- Hub of a driven, spoked wheel on a field cart. It must pass torque both ways.
- Datum: the wheel's mid-plane, on the axle.
- Axle: 20 mm, with a 6 x 6 x 32 mm round-ended key centred on the mid-plane and standing 2.5 mm proud. Circlips hold the hub between ±30.
- The legs' inner faces are at ±40, and spoke elbows need room there.
- Rim: 559 mm bead seat, 32 holes. Spokes: 2 mm, J-bend, each crossing three others, half to each side.
- Peak torque: 40 N m.
- The wheel must slide off the axle by hand in the field.
- Four a year; mud and water.

Spokes need two flanges and the key needs a long bore, so this is one turned piece of 6061-T6, 60 mm long to fill the space between the circlips.

The flanges are 66 mm across and 3 mm thick, with outer faces at ±28.5, which leaves 11.5 mm to each leg for the elbows. Each has sixteen 2.6 mm holes on a 58 mm circle, and the two patterns are half a pitch apart. At peak torque the spokes share 40 / 0.029 = 1380 N, or 43 N each.

The 20 mm bore goes right through in one chucking, and the keyway is broached over the full length. The key's straight flank bears on 26 x 2.5 mm, so 4000 N presses with 62 MPa, which this alloy takes. The barrel between the flanges is 34 mm, leaving 4.2 mm over the keyway.

The model, in FreeCAD:

```python
"""Rear hub."""

import FreeCAD as App
import Part
from FreeCAD import Vector
from math import cos, radians, sin

SPOKES = 32
CROSS = 3
HUB_FLANGE_D, HUB_FLANGE_IN, HUB_FLANGE_OUT, SPOKE_CIRCLE, SPOKE_HOLE = 66, 25.5, 28.5, 58, 2.6
HUB_BARREL_D, HUB_BOSS_D = 34, 38
REAR_HUB_L = 60
AXLE_D = 20
HUB_KEY = (6, 32, 3.5, 2.8)


def polar(r, angle):
    return r * cos(radians(angle)), r * sin(radians(angle))


def turned(profile):
    """A solid of revolution about z, from corners (radius, z)."""
    points = [Vector(r, 0, z) for r, z in profile]
    face = Part.Face(Part.makePolygon(points + points[:1]))
    return face.revolve(Vector(0, 0, 0), Vector(0, 0, 1), 360)


def keyway(body, bore, key, length, z=0):
    """Cuts a hub's keyway toward +x."""
    return body.cut(Part.makeBox(bore / 2 + key[3], key[0], length, Vector(0, -key[0] / 2, z)))


RIM_STEP = 360 / SPOKES
LACING = [(k * RIM_STEP + (-1) ** (k // 2) * 2 * CROSS * RIM_STEP, (-1) ** k) for k in range(SPOKES)]
SPOKE_HOLES = [
    Part.makeCylinder(
        SPOKE_HOLE / 2,
        HUB_FLANGE_OUT - HUB_FLANGE_IN,
        Vector(*polar(SPOKE_CIRCLE / 2, hub), side * HUB_FLANGE_OUT),
        Vector(0, 0, -side),
    )
    for hub, side in LACING
]


def hub_half(length):
    """A hub's outside from its end to its barrel."""
    boss, flange = HUB_BOSS_D / 2, HUB_FLANGE_D / 2
    return [(boss - 0.5, length / 2), (boss, length / 2 - 0.5), (boss, HUB_FLANGE_OUT), (flange, HUB_FLANGE_OUT), (flange, HUB_FLANGE_IN), (HUB_BARREL_D / 2, HUB_FLANGE_IN)]


REAR_HUB_INSIDE = [(AXLE_D / 2, REAR_HUB_L / 2 - 0.4), (AXLE_D / 2 + 0.4, REAR_HUB_L / 2)]


def both_ends(half):
    return half + [(r, -z) for r, z in half[::-1]]


piece = turned(both_ends(REAR_HUB_INSIDE + hub_half(REAR_HUB_L)))
piece = keyway(piece, AXLE_D, HUB_KEY, REAR_HUB_L, -REAR_HUB_L / 2)
piece = piece.cut(SPOKE_HOLES)

result = piece
Part.show(result)
```
